Rod seals wear, and a fitter must be able to change them from outside. Design the piece that holds them in the front of an electric cylinder. Datum is the head's front face, mm to the rear.

The head has a 72 bore to 7.5, then a thread M56 x 1.5 to 18.5. Your piece also clamps a guide sleeve, whose flange face lies at 18 and whose bore is 46 as far as 35; the sleeve and the rod's bush must line up.

It holds a snap-in wiper 38 x 46 x 4, a U-cup 38 x 46 x 4.5 and a pressed bush 38 x 42 x 20 that ends at 31. The rod is 38, and the piece has to draw off over it. In an overrun the rod strikes the bush from behind with up to 7,800 N. It is hosed down daily. 600 a year.

The front face is always wet, so I use 303 stainless, turned from bar. Thread, bush seat and seal groove come from one chucking, so seals and bush share an axis.

The 71.9 ring stands 2 proud of the head and carries a 2 mm O-ring in its rim. Behind it an M56 thread ends at 18 and presses on the sleeve's flange. A tail of 45.96 enters the sleeve's 46 bore and lines it up with the bush.

Inside, the wiper and U-cup have 46 grooves and the bush a 42 seat. Lands bored 38.6 part them and let the rod through. In an overrun the bush pushes on a land 1.5 thick: 7,800 N over π x 42 x 1.5 = 198 mm² is 39 MPa in shear.

Six holes, 6 wide and 4 deep on a 60 circle, take a pin spanner.

CAD program (build123d, mm):

```python
"""Seal carrier."""

import math
from build123d import *

GROOVE_W = 2.65
GROOVE_DEEP = 1.55
PLAY = 0.04
SPIGOT_PLAY = 0.1
RING_D, RING_PROUD, RING_HOLE, RING_HOLE_DEEP, RING_CIRCLE, RING_HOLES = 72, 2, 6, 4, 60, 6
RELIEF = 3
RING_SUNK, CARRIER_THREAD, CARRIER_THREAD_X, CARRIER_TAIL, CARRIER_END_X = 7, 56, 18, 46, 31
WIPER_MOUTH = 44
WIPER_X, WIPER_H, SEAL_D, SEAL_H, SEAL_X, BUSH_D, BUSH_L = 3, 4, 46, 4.5, 9.5, 42, 20  # the stations are the heels of wiper and seal
ROD_D = 38
LOW = (Align.CENTER, Align.CENTER, Align.MIN)
CUT = Mode.SUBTRACT


def polar(radius, angle):
    return radius * math.cos(math.radians(angle)), radius * math.sin(math.radians(angle))


SPANNER_HOLES = [polar(RING_CIRCLE / 2, 90 + k * 360 / RING_HOLES) for k in range(RING_HOLES)]


def rounds(z, *steps, mode=Mode.ADD):
    """Cylinders on the z axis, one after the other from z; each step is (diameter, z of its end)."""
    for d, end in steps:
        with Locations((0, 0, min(z, end))):
            Cylinder(d / 2, abs(end - z), align=LOW, mode=mode)
        z = end


def bevel(size, *rims):
    """Chamfers the round edges (diameter, z) on the z axis."""
    circles = edges().filter_by(GeomType.CIRCLE)
    chamfer([e for e in circles for d, z in rims if abs(2 * e.radius - d) + (e.arc_center - Vector(0, 0, z)).length < 0.2], size)


def groove(d, z, deep=GROOVE_DEEP, wide=GROOVE_W):
    """Cuts a groove, from z on, round a diameter d."""
    with Locations((0, 0, z)):
        add(ring(d + 1, d - 2 * deep, wide), mode=CUT)


def holes(places, z, d, deep):
    """Holes along the axis from the face at z; a negative depth goes toward the front."""
    with Locations(*[(x, y, z + deep / 2) for x, y in places]):
        Cylinder(d / 2, abs(deep), mode=CUT)


def ring(outer, inner, length):
    with BuildPart() as part:
        rounds(0, (outer, length))
        rounds(0, (inner, length), mode=CUT)
    return part.part


land = ROD_D + 0.6
with BuildPart() as carrier:
    rounds(-RING_PROUD, (RING_D - SPIGOT_PLAY, RING_SUNK), (CARRIER_THREAD - 2.4, RING_SUNK + RELIEF), (CARRIER_THREAD, CARRIER_THREAD_X),
           (CARRIER_TAIL - PLAY, CARRIER_END_X))
    groove(RING_D - SPIGOT_PLAY, (RING_SUNK - GROOVE_W) / 2 + 0.5)
    rounds(-RING_PROUD, (WIPER_MOUTH, WIPER_X - WIPER_H), (SEAL_D, WIPER_X), (land, SEAL_X - SEAL_H - 0.5), (SEAL_D, SEAL_X),
           (land, CARRIER_END_X - BUSH_L), (BUSH_D, CARRIER_END_X), mode=CUT)
    bevel(0.8, (RING_D, -RING_PROUD))
    bevel(1, (CARRIER_THREAD, CARRIER_THREAD_X))
    bevel(0.4, (RING_D, RING_SUNK), (BUSH_D, CARRIER_END_X), (CARRIER_TAIL, CARRIER_END_X))
    holes(SPANNER_HOLES, -RING_PROUD, RING_HOLE, RING_HOLE_DEEP)

result = carrier.part
```
